The fixed end of a spring strut hangs on this part. It stands on a steel frame plate 2.5 mm thick, in a 6.2 mm hole; the back of the plate is free for a nut.

Measured forward from the plate's front face, the strut's flat guide has its middle at 8.5 mm. The guide is 2.5 mm thick, with an 8.2 mm eye, and swings through 32° at each operation. It must stay square to the stud, and must come off for service without loosening the stud.

The spring loads the eye sideways with 200 N at rest and up to 355 N as the switch operates. Greased, in dry indoor air. We need 6,000 a year.

Sideways load on a thin plate calls for a broad shoulder. The stud is turned from C45 with a 12 mm collar, and an M6 nut pulls it against the plate.

The load makes 355 N × 8.5 mm = 3.0 N m at the plate. The collar stays seated if the nut clamps with about 1.6 kN, which is 105 MPa in the 4.4 mm thread relief. That relief, 2 mm long, lies within the plate's thickness.

The collar is 6.85 mm high and ends 0.4 mm short of the guide. That gap clears the 0.4 mm radius at the foot of the 8 mm journal.

In front, a groove takes a standard clip, 0.2 mm from the guide. Pulling the clip lets the guide slide off, but the spring still presses its eye on the journal with 200 N. Clamp the spring short first, or the guide jumps aside as it leaves the stud. The 9 mm thread leaves 1.3 mm beyond a 5.2 mm nut. The stud is zinc plated.

CAD program (OpenSCAD, mm):

```openscad
// Anchor stud. Z runs forward; the frame plate's front face, on which the collar seats, is at Z = -17.

$fn = 96;

PLAY = 0.2;  // a side, on moulded and laser-cut faces
LEAD = 0.5;  // chamfer on a shaft's end
EDGE = 0.3;  // chamfer on a shoulder
ROOT = 0.4;  // a shoulder's root radius
PITCH = 1;  // ISO coarse pitch of M6
RELIEF = 2;  // width of a thread's relief
PLATE = 2.5;  // thickness of the frame plate and of the strut's guide
LEVER = 4;
CONTACT_PLANE = 38;
CARRIER_DEPTH = 17;
STUD = 9;
SLIDER_PLANE = CONTACT_PLANE - CARRIER_DEPTH - LEVER;
PIN = 8;
STRUT_PLANE = -8.5;
ANCHOR_THREAD = 6;
ANCHOR_COLLAR = 12;
ANCHOR_CLIP = [6, 12, 0.7];  // inner diameter, outer diameter, thickness
ANCHOR_CLIP_Z = STRUT_PLANE + PLATE / 2 + PLAY;

start = -SLIDER_PLANE - STUD;
shoulder = -SLIDER_PLANE;
collar_end = STRUT_PLANE - PLATE / 2 - ROOT;
end = ANCHOR_CLIP_Z + 2.5;

relief_diameter = ANCHOR_THREAD - 1.6 * PITCH;  // DIN 76
groove_width = ANCHOR_CLIP[2] + 0.05;  // DIN 6799

// (radius, z) along the shaft, with a lead-in at both ends and eased shoulders
module shaft_outline() {
    polygon([
        [0, start],
        [ANCHOR_THREAD / 2 - LEAD, start],
        [ANCHOR_THREAD / 2, start + LEAD],
        [ANCHOR_THREAD / 2, shoulder],
        [ANCHOR_COLLAR / 2 - EDGE, shoulder],
        [ANCHOR_COLLAR / 2, shoulder + EDGE],
        [ANCHOR_COLLAR / 2, collar_end - EDGE],
        [ANCHOR_COLLAR / 2 - EDGE, collar_end],
        for (a = [270:-7.5:180])
            [PIN / 2 + ROOT + ROOT * cos(a), collar_end + ROOT + ROOT * sin(a)],
        [PIN / 2, end - LEAD],
        [PIN / 2 - LEAD, end],
        [0, end]
    ]);
}

module thread_relief() {
    translate([relief_diameter / 2, shoulder - RELIEF])
        square([ANCHOR_THREAD - relief_diameter / 2, RELIEF]);
}

module groove() {
    translate([ANCHOR_CLIP[0] / 2, ANCHOR_CLIP_Z])
        square([(ANCHOR_CLIP[1] - ANCHOR_CLIP[0]) / 2, groove_width]);
}

rotate_extrude()
    difference() {
        shaft_outline();
        thread_relief();
        groove();
    }
```
